This skin closes the left side and the left part of the deck of a benchtop robot. Measure x outward from the machine's middle, y rearward from the front seam, z up from the bench.

- Deck surface at z = 160, on a plate whose top is at 158.5. It meets the middle deck sheet at x = 150. Outer side at x = 265, down to z = 12.
- A column, x 229 to 265 and y 400 to 525, stands directly on the plate. Cables come up beside it, between x = 213 and 229, in a sheet duct that stands on the deck. The duct's face toward the machine's middle is at x = 212.5, and the duct is as deep as the column.
- The rear panel starts at y = 540.5, and its bend needs the last 1.5 mm of the deck.
- Floor rim: M4 nuts at z = 26, y = 40, 195, 350 and 505.
- Plate: four 7 mm holes for M4 studs, at x = 170, y = 18, 345 and 515, and at x = 235, y = 167.
- Air controls: an M20 neck at y = 105, z = 110, with a 40 mm square body behind it; M12 necks at y = 60, z = 110 and 66.
- Wide access to the electrics, closed by a separate lid.
- 300 a year, visible, wiped with solvent.

One sheet of 1.5 mm steel with a single fold makes both the side and the deck strip, and 1.5 mm is just what lies between plate and deck surface. It is laser cut, folded, brushed at the cut edges and powder coated.

The deck corner is cut away from y = 399.5 to the rear, so that the column stands on the plate and not on paint. A second cut, 95 mm long, lets the cables through beside it.

The access opening is 366 × 85 mm. It starts at y = 150, 25 mm behind the regulator's body, so the air controls stay put when the lid comes off. Six holes round it take press-in M4 nuts, since 1.5 mm is too thin for a good thread.

The holes along the floor rim are 5.5 mm for M4, which gives room to set the seams before tightening. The necks get 0.5 mm over their threads. The deck strip has no screw holes: studs welded underneath hold it.

The model, in build123d:

```python
"""Left shell. Here x runs to the right, seen from the front, so the shell lies at negative x. It is the right shell's mirror image, with its own openings."""

from functools import cache
from build123d import *

PX = (1, 0, 0)
NX = (-1, 0, 0)
PY = (0, 1, 0)
PZ = (0, 0, 1)


def row(first, pitch, count):
    return tuple(first + k * pitch for k in range(count))


def grid(xs, ys, zs):
    """All points with one of the given values in each coordinate."""
    xs, ys, zs = (v if isinstance(v, tuple) else (v,) for v in (xs, ys, zs))
    return [(x, y, z) for x in xs for y in ys for z in zs]


CLINCH_HOLE = {3: 4.2, 4: 5.4}  # for self-clinching nuts and standoffs
SHEET = 1.5  # shells and covers; their inside bend radius too
SEAM = 0.2
SHEET_EDGE = 0.3  # the cut edges of large sheets are broken by brushing
BASE_HALF = 265
DECK_Z = 160
SKIRT_Z = 12
DECK_SEAM_X = 150
BASE_REAR = 540.5
FRAME_TOP = DECK_Z - SHEET
SHELL_SCREW_Z = 26
SHELL_SCREW_Y = row(40, 155, 4)
SHELL_HOLE = 5.5  # for M4, with room to set the seams
HATCH_Y, HATCH_Z, HATCH_LAP = (62, 428), (48, 133), 14  # the electrics are reached through both sides
HATCH_SHIFT = {-1: 88, 1: 0}  # the left hatch lies behind the air controls
HATCH_SCREWS = (row(70, 175, 3), (HATCH_Z[0] - HATCH_LAP / 2, HATCH_Z[1] + HATCH_LAP / 2))
REGULATOR_AT, GAUGE_AT, NEEDLE_AT = (-BASE_HALF, 105, 110), (-BASE_HALF, 60, 110), (-BASE_HALF, 60, 66)
PANEL_THREAD = 12
X_SEAT_Y = 425
END_FRONT = 25
END_REAR = -100
COLUMN_W, COLUMN_D, COLUMN_Y = 36, END_FRONT - END_REAR, X_SEAT_Y - END_FRONT
DUCT_STANDOFF = 15
DUCT_X = BASE_HALF - COLUMN_W - DUCT_STANDOFF - SHEET
CUT = Mode.SUBTRACT
BELOW = (Align.CENTER, Align.CENTER, Align.MAX)


def at(points, out):
    """A place at each point, with z pointing out of the face."""
    return [Plane(point, z_dir=out).location for point in points]


def shifted(points, x=0, y=0, z=0):
    return [(p[0] + x, p[1] + y, p[2] + z) for p in points]


def block(xs, ys, zs, mode=Mode.ADD):
    with Locations((min(xs), min(ys), min(zs))):
        Box(*(max(v) - min(v) for v in (xs, ys, zs)), align=Align.MIN, mode=mode)


def drill(points, out, d, depth):
    with Locations(*at(points, out)):
        Cylinder(d / 2, depth, align=BELOW, mode=CUT)


def pocket(plane, us, vs, radius, depth):
    """A rounded rectangle, sunk into the face that the plane lies on."""
    with BuildSketch(plane) as outline:
        with Locations((sum(us) / 2, sum(vs) / 2)):
            RectangleRounded(max(us) - min(us), max(vs) - min(vs), radius)
    extrude(outline.sketch, amount=depth, dir=-plane.z_dir, mode=CUT)


def fold(axis, corners, span, t=SHEET, radius=SHEET):
    """Folded sheet, bent about an axis. The corners follow one face, and the metal lies to their left."""
    points = [Vector(*corner) for corner in corners]
    lefts = [Vector(a.Y - b.Y, b.X - a.X).normalized() for a, b in zip(points, points[1:])]
    others = [point + (a + b) * (t / (1 + a.dot(b))) for point, a, b in zip(points, lefts[:1] + lefts, lefts + lefts[-1:])]
    with BuildSketch() as section:
        Polygon(*others[::-1], *points, align=None)
        for point, other, a, b in zip(points[1:], others[1:], lefts, lefts[1:]):
            outside, inside = (point, other) if a.cross(b).Z > 0 else (other, point)
            fillet(section.vertices().sort_by_distance(inside)[0], radius)
            fillet(section.vertices().sort_by_distance(outside)[0], radius + t)
    plane, way = {"X": (Plane.YZ, PX), "Y": (Plane.XZ, PY), "Z": (Plane.XY, PZ)}[axis]
    extrude(Pos(Vector(way) * min(span)) * (plane * section.sketch), amount=max(span) - min(span), dir=way)


def cut_edges(sheet, t=SHEET):
    """The square edges round both faces of a sheet, but for those of its round holes."""
    normals = {}
    for face in sheet.faces():
        for edge in face.edges().filter_by(lambda edge: not edge.is_closed and abs(edge.length - t) > 0.01):
            normals.setdefault(edge, []).append(face.normal_at(edge @ 0.5))
    return ShapeList(edge for edge, ways in normals.items() if abs(ways[0].dot(ways[-1])) < 0.5)


BEND = 2 * SHEET  # outside radius of a fold


@cache
def plain_shell():
    """The right shell, without its hatch."""
    with BuildPart() as shell:
        fold("Y", [(BASE_HALF, SKIRT_Z), (BASE_HALF, DECK_Z), (DECK_SEAM_X + SEAM, DECK_Z)], (SEAM, BASE_REAR))
        block((BASE_HALF - COLUMN_W - 0.5, BASE_HALF), (COLUMN_Y - 0.5, BASE_REAR), (DECK_Z - BEND - 1, DECK_Z), CUT)  # the column stands on the frame
        block((DECK_SEAM_X, BASE_HALF), (BASE_REAR - SHEET, BASE_REAR), (FRAME_TOP, DECK_Z), CUT)  # under the rear panel's fold
        block((DUCT_X + SEAM, BASE_HALF - COLUMN_W), (COLUMN_Y + 15, COLUMN_Y + COLUMN_D - 15), (FRAME_TOP, DECK_Z), CUT)  # cable way, edged by the duct
        drill(grid(BASE_HALF, SHELL_SCREW_Y, SHELL_SCREW_Z), PX, SHELL_HOLE, SHEET)
    return shell.part


def hatch_screws(side, x):
    return shifted(grid(side * x, *HATCH_SCREWS), y=HATCH_SHIFT[side])


def hatch_opening(side):
    pocket(Plane.YZ.offset(side * (BASE_HALF - SHEET / 2) + SHEET), [y + HATCH_SHIFT[side] for y in HATCH_Y], HATCH_Z, 6, 2 * SHEET)
    drill(hatch_screws(side, BASE_HALF), (side, 0, 0), CLINCH_HOLE[4], SHEET)


brushed = True

with BuildPart() as shell:
    mirror(plain_shell(), about=Plane.YZ)
    hatch_opening(-1)
    drill([REGULATOR_AT], NX, 20.5, SHEET)
    drill([GAUGE_AT, NEEDLE_AT], NX, PANEL_THREAD + 0.5, SHEET)
    if brushed:
        chamfer(cut_edges(shell), SHEET_EDGE)

result = shell.part
```
